A testing machine's crosshead must push a limit rod when it reaches either of two stops that the operator has clamped on that rod. Design the arm that does this.

The arm mounts on the flat right side of the crosshead's nose, which has two M5 threads 20 mm apart, 22 mm below the crosshead's top. The 8 mm rod stands upright, 45 mm to the right of that side and 42 mm behind the rear thread. The stops are rings of 16 mm diameter, one above the arm and one below. The upper striking face is to be level with the crosshead's top.

The column's corner is in the way: its side face lies 10 mm to the left of the rod and its front face 20 mm before it. A cabinet wall stands 50 mm to the right of the rod. The arm travels 800 mm along the rod without touching it. The rod is fitted first.

Two springs of 1 N/mm resist over at most 10 mm. Rubber dust and lint are normal here. Make 200 a year.

The arm has to go round the column's corner, so it is an L in plan with one leg folded down for the screws. One laser-cut blank of 2 mm stainless 304 and one fold make it. The operator's stops rub no paint off bare stainless steel.

The arm leaves the nose 10 mm in front of the column, then runs back beside it with 3 mm of clearance. It ends in a fork 10 mm wide, which leaves 1 mm on each side of the 8 mm rod and still catches the 16 mm stops. The fork opens toward the column, so the arm slides on from the right with the rod already in place.

The springs push back with 2 x 1 x 10 = 20 N. At the fold, 45 mm wide, bending gives 20 x 43/(45 x 2²/6) = 29 N/mm² and twist 3 x 20 x 52.5/(45 x 2²) = 17.5.

CAD program (OpenSCAD, mm):

```openscad
// Striker. x runs to the right from the middle of column and nose, y to the rear from the column's front face,
// and z up from the crosshead's top. Only CROSS_Z, CROSS_TOP, STRIKER_Z and the heights of the screws are counted from the floor.

$fn = 96;

CLEAR_5 = 5.5;  // clearance hole of an M5 screw
COLUMN_W = 160;
SIDE_X = COLUMN_W / 2;
CROSS_Z = 1288;
CROSS_T = 40;
NOSE_W = 90;
CROSS_TOP = CROSS_Z + CROSS_T;
LIMIT_X = SIDE_X + 10;
LIMIT_Y = 20;
LIMIT_D = 8;
STRIKER_T = 2;
STRIKER_Z = CROSS_TOP;
STRIKER_Y = [-55, -10];
STRIKER_REACH = 110;
STRIKER_DROP = 32;
FORK_GAP = 3;
FORK_END = LIMIT_Y + 14;
FORK_W = LIMIT_D + 2;
FORK_DEPTH = 10;
STRIKER_SCREWS = [[-42, CROSS_Z + 18], [-22, CROSS_Z + 18]];

x = NOSE_W / 2;
front = STRIKER_Y[0];
rear = STRIKER_Y[1];
eps = 0.01;

function arc(centre, r, from, to, steps = 24) =
    [for (i = [0 : steps])
        let (a = from + (to - from) * i / steps)
        centre + r * [cos(a), sin(a)]];

// The section of the folded sheet; the bend has an inside radius of t.
module folded(t) {
    bend = [x + 2 * t, -2 * t];
    polygon(concat(
        [[STRIKER_REACH, 0]],
        arc(bend, 2 * t, 90, 180),
        [[x, -STRIKER_DROP], [x + t, -STRIKER_DROP]],
        arc(bend, t, 180, 90),
        [[STRIKER_REACH, -t]]
    ));
}

module slot(length, width) {
    hull()
        for (side = [-1, 1])
            translate([side * length / 2, 0])
                circle(d = width);
}

difference() {
    union() {
        translate([0, rear, 0])
            rotate([90, 0, 0])
                linear_extrude(rear - front)
                    folded(STRIKER_T);
        translate([SIDE_X + FORK_GAP, rear - eps, -STRIKER_T])
            cube([STRIKER_REACH - SIDE_X - FORK_GAP, FORK_END - rear + eps, STRIKER_T]);
    }

    // fork round the limit rod
    translate([LIMIT_X - FORK_DEPTH / 2, LIMIT_Y, -STRIKER_T - eps])
        linear_extrude(STRIKER_T + 2 * eps)
            slot(FORK_DEPTH, FORK_W);

    for (p = STRIKER_SCREWS)
        translate([x - eps, p[0], p[1] - STRIKER_Z])
            rotate([0, 90, 0])
                cylinder(d = CLEAR_5, h = STRIKER_T + 2 * eps);
}
```
